- Accent-coloured trim on the right wing of a pool robot's lid. Changing its colour must not touch the lid. 30,000 a year.
- Datum, mm: x from centre plane (right is negative), y rearward from front axle, z from floor.
- It sits on the lid's curved top. Heights at x −88, −110 and −132: 241, 249, 237 at y 25; 252, 257, 246 at y 60; 260, 262, 253 at y 100; 265, 266, 259 at y 160.
- Two 2.9 × 16 screws come up through the lid at (−112,68) and (−113,112), heads seated at z 250 and 255.
- Room: x −80 to −142, y 10 to 205, and no higher than the dome's 285.
- Sun, chlorinated water, handling; no working load.

The pod only has to look right, keep its colour and stay on. A separate ASA moulding does that: the colour goes through the material, and sun and chlorine don't trouble it.

It is a 2 mm shell, open underneath. Its foot is cut to the lid's own surface, so the edge closes on the wing all round. It runs from y 30 to 162 and rises to z 276, below the dome. A facet sunk 0.6 mm breaks up the top.

Two bosses, 6.4 mm across at the foot and 6.7 mm at the roof, hang over the lid's holes, with 2.3 mm pilots for the thread-forming screws. Fixing from below keeps the visible face free of heads. The bosses' walls are 2.2 mm thick at a 2 mm roof, where 1.2 mm (60%) is the usual limit against sink marks; but a boss with walls that thin, 4.7 mm across, could split on a 2.9 mm screw. So the roof gives way instead: a groove 1 mm wide and 0.6 mm deep runs round each boss, and the pilots reach as far into the roof, which leaves about 1.4 mm. At y 68 a pilot that ended at z 268 would leave over 3 mm of solid plastic under the face. The pins that core the pilots follow the roof's slope at their ends, so they are keyed against turning. The walls are still over the limit and may leave faint marks, so the cavity has a fine grain to hide them; the left pod needs the same grain, to match. The cavity forms the whole top and the core the bosses, and the gate goes at the rear tip.

The model, in CadQuery:

```python
"""Right pod."""

import math
import cadquery as cq

SIDES = (1, -1)
SLIGHT = math.tan(math.radians(0.6))  # draft of the bosses and their pilots
TOP = [
    (-100, 160, 6, 159, 156, 170, 160, 120),
    (-75, 183, 6, 182, 179, 199, 188, 150),
    (-57, 198, 6, 197, 193, 214, 204, 165),
    (-38, 213, 9, 211, 207, 227, 217, 179),
    (-26, 231, 24, 219, 214, 233, 223, 185),
    (-14, 246, 38, 226, 221, 238, 227, 190),
    (0, 258, 48, 233, 229, 242, 231, 194),
    (25, 271, 58, 244, 241, 249, 237, 201),
    (60, 281, 66, 256, 252, 257, 246, 213),
    (100, 285, 70, 263, 260, 262, 253, 225),
    (160, 285, 70, 268, 265, 266, 259, 235),
    (220, 279, 66, 268, 266, 266, 260, 241),
    (280, 270, 60, 265, 263, 263, 259, 243),
    (345, 258, 54, 256, 255, 255, 252, 238),
]
VALLEY_X, RIDGE_X = 88, 110
POD = [(30, 109, 251, 251.5, 114, 249.5), (42, 104, 254, 260, 120, 249), (60, 99, 257, 269, 127, 248.5), (88, 96, 261, 275, 128, 254), (120, 98, 265.5, 276, 126, 260), (145, 106, 267, 273, 123, 263), (162, 114, 266.5, 267, 119, 265)]
POD_FACET = [(117.5, 72, 4), (125.4, 62, 1), (124.6, 120, 1), (118.5, 108, 6)]
POD_SCREWS = [(112, 68, 250), (113, 112, 255)]  # x, y, z of the head


def post(x, y, z0, z1, d, draft):
    """A round boss or hole of diameter d at z0, which widens by draft a side toward z1."""
    length = z1 - z0
    return cq.Workplane(obj=cq.Solid.makeCone(d / 2, d / 2 + draft * length, length, cq.Vector(x, y, z0), cq.Vector(0, 0, 1)))


def pilot(x, y, mouth, end, d):
    """A cored hole that is d across at its middle and narrows from its mouth."""
    return post(x, y, mouth, end, d + (end - mouth) * SLIGHT, -SLIGHT)


def curve(points, like):
    """A spline through points, paced like another row so that the rows loft evenly."""
    pace = [0.0]
    for a, b in zip(like, like[1:]):
        pace.append(pace[-1] + math.dist(a, b))
    return cq.Edge.makeSpline([cq.Vector(*p) for p in points], parameters=pace)


def shut(edges, *corners):
    """A closed wire of edges, with straight lines through the corners back to the start."""
    points = [edges[-1].endPoint(), *[cq.Vector(*c) for c in corners], edges[0].startPoint()]
    return cq.Wire.assembleEdges([*edges, *[cq.Edge.makeLine(a, b) for a, b in zip(points, points[1:])]])


def between(rows, at):
    """The row at a place between given rows, on curves that never overshoot them."""
    rates = [[(v - u) / (b[0] - a[0]) for u, v in zip(a, b)] for a, b in zip(rows, rows[1:])]
    slopes = [rates[0], *([2 * p * q / (p + q) if p * q > 0 else 0 for p, q in zip(a, b)] for a, b in zip(rates, rates[1:])), rates[-1]]
    k = max(i for i, row in enumerate(rows[:-1]) if row[0] <= at or i == 0)
    h = rows[k + 1][0] - rows[k][0]
    t = (at - rows[k][0]) / h
    return [(1 + 2 * t) * (1 - t) ** 2 * a + t * (1 - t) ** 2 * h * p + t * t * (3 - 2 * t) * b + t * t * (t - 1) * h * q for a, b, p, q in zip(rows[k], rows[k + 1], slopes[k], slopes[k + 1])]


def below_top():
    """All that lies under the lid's top: dome, ledge, valley, flank and wing on each side."""
    dome = [(-1, 0.08), (-0.84, 0.52), (-0.5, 0.88), (0, 1), (0.5, 0.88), (0.84, 0.52), (1, 0.08)]
    wings = [(0, 0), (1, 0), (3, 0)]
    line, bend = [(0, 0), (1, 0)], [(0, 0), (1, 0), (2, 0)]
    paces = [wings[::-1], line, bend, line, line, dome, line, line, bend, line, wings]
    sections = []
    for y in (-100, -85, -70, -56, -44, -34, -25, -15, -3, 12, 32, 58, 90, 128, 170, 214, 258, 302, 345):
        _, crown, half, foot, valley, ridge, wing, edge = between(TOP, y)
        high = crown - foot
        ledge, drop = foot + 0.03 * high - 0.1, foot - 0.05 * high - 0.2
        runs = {s: [
            [(s * half, y, foot + 0.08 * high), (s * (half + 5), y, ledge)],
            [(s * (half + 5), y, ledge), (s * (half + 7), y, drop)],
            [(s * (half + 7), y, drop), (s * (half + 7 + VALLEY_X) / 2, y, 0.6 * drop + 0.4 * valley), (s * VALLEY_X, y, valley)],
            [(s * VALLEY_X, y, valley), (s * RIDGE_X, y, ridge)],
            [(s * RIDGE_X, y, ridge), (s * 132, y, wing), (s * 176, y, edge)]] for s in SIDES}
        chain = [run[::-1] for run in runs[-1][::-1]] + [[(u * half, y, foot + v * high) for u, v in dome]] + runs[1]
        edges = [curve(run, pace) for run, pace in zip(chain, paces)]
        sections.append(shut(edges, (176, y, 100), (-176, y, 100)))
    return cq.Workplane(obj=cq.Solid.makeLoft(sections))


def pod_skin(wall=0):
    def section(y, inner, inner_z, crown, outer, outer_z):
        inner, outer, paces = inner + wall, outer - wall, (0, 0.14, 0.42, 0.78, 1)
        heights = (inner_z - wall / 2, 0.35 * inner_z + 0.65 * crown - wall, crown - wall, 0.35 * outer_z + 0.65 * crown - wall, outer_z - wall / 2)
        roof = curve([(inner + u * (outer - inner), y, z) for u, z in zip(paces, heights)], [(u, 0) for u in (0, 0.2, 0.45, 0.75, 1)])
        return shut([roof], (outer + 0.5, y, 235 - wall), (inner - 0.5, y, 235 - wall))
    first, last = POD[0][0] + 3 * wall, POD[-1][0] - 3 * wall
    return cq.Workplane(obj=cq.Solid.makeLoft([section(*between(POD, y)) for y in (first, *[row[0] for row in POD[1:-1]], last)]))


def make_left_pod():
    deep = pod_skin(2).translate((0, 0, 0.6))  # how far grooves and pilots reach into the roof, against sink marks

    room = pod_skin(2)
    for x, y, _ in POD_SCREWS:
        room = room.union(post(x, y, 245, 290, 9.3, -SLIGHT).intersect(deep))  # a groove round each boss
    for x, y, _ in POD_SCREWS:
        room = room.cut(post(x, y, 240, 290, 6, SLIGHT))

    facet = cq.Workplane("XY", origin=(0, 0, 235)).polyline([c[:2] for c in POD_FACET]).close().extrude(50)
    for x, y, r in POD_FACET:
        facet = facet.edges(cq.selectors.NearestToPointSelector((x, y, 260))).fillet(r)

    pod = (
        pod_skin()
        .cut(facet.cut(pod_skin().translate((0, 0, -0.6))))
        .cut(room)
        .cut(below_top())
    )
    for x, y, z in POD_SCREWS:
        pod = pod.cut(pilot(x, y, z + 4, z + 22, 2.3).intersect(deep))
    return pod


result = make_left_pod().mirror("YZ")
```
